To set a robot's roll axis to zero, the fitter lines up two marks by eye, one on the forearm and one on the wrist. One design should serve both sides.

Each mark lies on a flat 102 mm from the roll axis. Between the flats is a reducer flange 200 mm across, and the marks must meet above it. From the plane where they meet, each flat has M5 threads at 27 and 43 mm, in line with the axis, and ends about 18 mm short of the plane. Readings to a fifth of a degree are enough. Expect knocks and wiping down. That makes 600 a year, two to a robot.

The mark has to bridge the last 18 mm over the flange without support and survive a knock, so it is an 8 mm thick bar of aluminium, 24 by 50 mm. It lies flat and clears the reducer by 2 mm. Its tip ends 1 mm before the meeting plane, so the two never touch.

One line runs to within 1 mm of the tip, 17 mm long, 0.3 mm wide and 0.3 mm deep. At the top face, 110 mm from the axis, its width is 0.3 / 110 rad, or 0.16°, fine enough for the reading asked.

The laser engraves the line and cuts the outline in one clamping, so the line sits true to the edges. Two countersunk holes, 16 mm apart, keep the screw heads flush with the surface. The corners are rounded by 2 mm, and the piece is painted black. That coat covers the line too, and black on black would be too faint to line up by eye. So the black coat is kept under 0.05 mm, which leaves at least 0.2 mm of the line's width, and once it is dry, white paint is wiped into the line and off the face.

The model, in build123d:

```python
"""Zero mark. The origin is the middle of its underside, 102 mm from the roll axis, and z points away from that axis.
The tip is at +y, and the plane where the marks meet is at y = 26."""

import math
from functools import cache
from typing import NamedTuple
from build123d import *

LEAD = 0.5  # lead-in chamfer of turned pieces and seats
PITCH = {4: 0.7, 5: 0.8, 6: 1, 8: 1.25, 10: 1.5, 12: 1.75, 16: 2, 20: 2.5, 36: 3}
TAP_DRILL = {4: 3.3, 5: 4.2, 6: 5, 8: 6.8, 10: 8.5, 12: 10.2, 16: 14, 20: 17.5}
CLEAR = {4: 4.5, 5: 5.5, 6: 6.6, 8: 9, 10: 11, 12: 13.5, 16: 17.5, 20: 22}


def on_z(z, x=0, y=0, way=1):
    return Plane((x, y, z), x_dir=(1, 0, 0), z_dir=(0, 0, way))


def tangents(circles):
    """The straight runs of a belt laid anticlockwise round circles (u, v, r); a negative radius is a hollow."""
    runs = []
    for (u0, v0, r0), (u1, v1, r1) in zip(circles, [*circles[1:], circles[0]]):
        way = math.atan2(v1 - v0, u1 - u0) + math.asin((r0 - r1) / math.hypot(u1 - u0, v1 - v0))
        s, c = math.sin(way), math.cos(way)
        runs.append(((u0 + r0 * s, v0 - r0 * c), (u1 + r1 * s, v1 - r1 * c), (c, s)))
    return runs


def belt(plane, circles):
    runs = tangents(circles)
    with BuildSketch(plane) as sketch:
        with BuildLine():
            for (start, end, way), (after, _, _) in zip(runs, [*runs[1:], runs[0]]):
                Line(start, end)
                if math.dist(end, after) > 1e-6:
                    TangentArc(end, after, tangent=way)
        make_face()
    return sketch.sketch


def oblong(u0, u1, v0, v1, r):
    return [(u0 + r, v0 + r, r), (u1 - r, v0 + r, r), (u1 - r, v1 - r, r), (u0 + r, v1 - r, r)]


def slab(plane, circles, height, edge=0, mode=Mode.ADD):
    """A belt outline extruded along the plane's normal, its two rims rounded by edge."""
    with BuildPart() as part:
        extrude(belt(plane, circles), height, dir=plane.z_dir)
        if edge:
            fillet([e for e in part.edges() if abs((e @ 1 - e @ 0).dot(plane.z_dir)) < 1e-3], edge)
    add(part.part, mode=mode)


def spin(plane, profile, mode=Mode.ADD):
    """A profile of (radius, height) revolved about the plane's normal."""
    profile = [p for p, before in zip(profile, [profile[-1], *profile]) if math.dist(p, before) > 1e-6]
    with BuildSketch(Plane(plane.origin, x_dir=plane.x_dir, z_dir=-plane.y_dir)) as section:
        Polygon(*profile, align=None)
    revolve(section.sketch, Axis(plane.origin, plane.z_dir), mode=mode)


class Holes(NamedTuple):
    """Drilled holes. The plane is their mouth, with its normal out of the metal."""
    plane: Plane
    points: list
    d: float
    depth: float
    thread: float = 0  # length of the thread, of which d is the size
    ream: bool = False
    sink: float = 0  # diameter of a 90 degree countersink
    over: float = 1  # how far the metal may stand above the mouth
    fine: float = 0  # the pitch, where it is not the coarse one

    @property
    def pitch(self):
        return self.fine or PITCH[self.d]

    @property
    def core(self):
        return self.d - self.fine if self.fine else TAP_DRILL[self.d]

    def cut(self):
        r, core = self.d / 2, (self.core if 0 < self.thread < self.depth else self.d) / 2
        mouth = [(self.sink / 2, self.over), (self.sink / 2, 0), (r, r - self.sink / 2)] if self.sink else [(r, self.over)]
        step = [(r, -self.thread), (core, -self.thread)] if core < r else []
        with BuildPart() as hole:
            spin(Plane.XY, [(0, self.over), *mouth, *step, (core, -self.depth), (0, -self.depth)])
        with Locations(*self.places()):
            add(hole.part, mode=Mode.SUBTRACT)

    def chamfered(self):
        return self._replace(sink=self.d + 2 * LEAD)

    def places(self, lift=0):
        return [self.plane.location * Pos(u, v, lift) for u, v in self.points]

    def threads(self):
        return [{"male": False, "d": self.d, "pitch": self.pitch, "from": list(a.position), "to": list(b.position)}
                for a, b in zip(self.places(), self.places(-self.thread))]


def sunk(plane, points, size, depth):
    return Holes(plane, points, CLEAR[size], depth, sink=2.24 * size)  # ISO 10642


def machine(*features):
    for feature in features:
        feature.cut()


MARK = (24, 50, 8)
MARK_SCREWS = [(0, -17), (0, -1)]
MARK_LINE = (0.3, 0.3)  # width and depth of the line as engraved; after a black coat under 0.05 it is filled with white paint
MARK_HOLES = sunk(on_z(MARK[2]), MARK_SCREWS, 5, MARK[2] + 1)
MARK_OUTLINE = oblong(-MARK[0] / 2, MARK[0] / 2, -MARK[1] / 2, MARK[1] / 2, 2)
MARK_TICKS = [(7, 24)]


@cache
def make_zero_mark():
    width, depth = MARK_LINE
    with BuildPart() as part:
        slab(Plane.XY, MARK_OUTLINE, MARK[2])
        for v0, v1 in MARK_TICKS:
            slab(on_z(MARK[2] - depth), [(0, v0, width / 2), (0, v1, width / 2)], depth, mode=Mode.SUBTRACT)
        machine(MARK_HOLES)
    return part.part


result = make_zero_mark()
```
